A show figure's fist needs a lining that slides over a 22.2 mm handlebar and can be locked to it by hand. The bar enters from the body's side. The outer end is closed by a plug with a 22.1 mm spigot, 16 mm long, which must be held too. Left and right hands should take the same part.

From the lining's middle, the fist offers M3 screws at 18 mm each side, facing 41° from the arm's direction towards the back of the hand, and at 10 mm each side, facing 63° the other way. Their tips end 12.2 mm from the axis. The fist's seat is 28.9 mm in diameter. On the back of the hand the fist is 57 mm wide, and a thumb screw with a 12 mm head must fit beside it. Guests pull with up to 100 N. Six a year.

Thread depth decides the wall. Drawn 6061 tube of 28.575 mm, reamed to 22.3 mm, slides over the bar with 0.1 mm to spare and leaves 3.1 mm of wall, six turns of M3. It is cut to length, drilled in a jig and anodised black.

Four tapped holes match the fist's screws, whose tips end 1 mm short of the bore and so never touch the bar.

Two more M3 holes face the back of the hand, 35 mm each side of the middle. There a 12 mm screw head clears the fist by half a millimetre. At one end the hole takes the thumb screw that locks the bar, at the other a set screw that holds the plug. Because the holes are symmetrical, the ends swap roles between left and right hand. With 92 mm of length, the set screw meets the plug's spigot 5 mm from its tip.

The part in FreeCAD (millimetres):

```python
"""Grip sleeve. Its +x points along the arm, its +y to the back of the hand."""

import math
import FreeCAD as App
import Part
from FreeCAD import Vector

SIDES = (1, -1)  # the sleeve's two ends, along z
FINGER_ANGLES = (41, -63)
GRIP_D = 28.575
GRIP_BORE = 22.3
GRIP_L = 92
GRIP_SCREWS = [(x, FINGER_ANGLES[0]) for x in (-18, 18)] + [(x, FINGER_ANGLES[1]) for x in (-10, 10)]
GRIP_LOCK_X = 35


def polar(r, angle):
    return (r * math.cos(math.radians(angle)), r * math.sin(math.radians(angle)))


def turn(outside, inside):
    """Revolves a profile about z. Both lists of (r, z) run upward."""
    points = [Vector(r, 0, z) for r, z in outside + inside[::-1]]
    section = Part.Face(Part.makePolygon(points + points[:1]))
    return section.revolve(Vector(0, 0, 0), Vector(0, 0, 1), 360)


def barrel(d, z0, z1, c=0.5):
    """A diameter with both ends chamfered; c is negative in a bore."""
    return [(d / 2 - c, z0), (d / 2, z0 + abs(c)), (d / 2, z1 - abs(c)), (d / 2 - c, z1)]


GRIP_SLEEVE = (barrel(GRIP_D, -GRIP_L / 2, GRIP_L / 2), barrel(GRIP_BORE, -GRIP_L / 2, GRIP_L / 2, -0.5))
GRIP_HOLES = GRIP_SCREWS + [(s * GRIP_LOCK_X, 90) for s in SIDES]  # M3

sleeve = turn(*GRIP_SLEEVE)
for z, angle in GRIP_HOLES:
    sleeve = sleeve.cut(Part.makeCylinder(1.5, GRIP_D, Vector(0, 0, z), Vector(*polar(1, angle), 0)))

result = sleeve
Part.show(result)
```
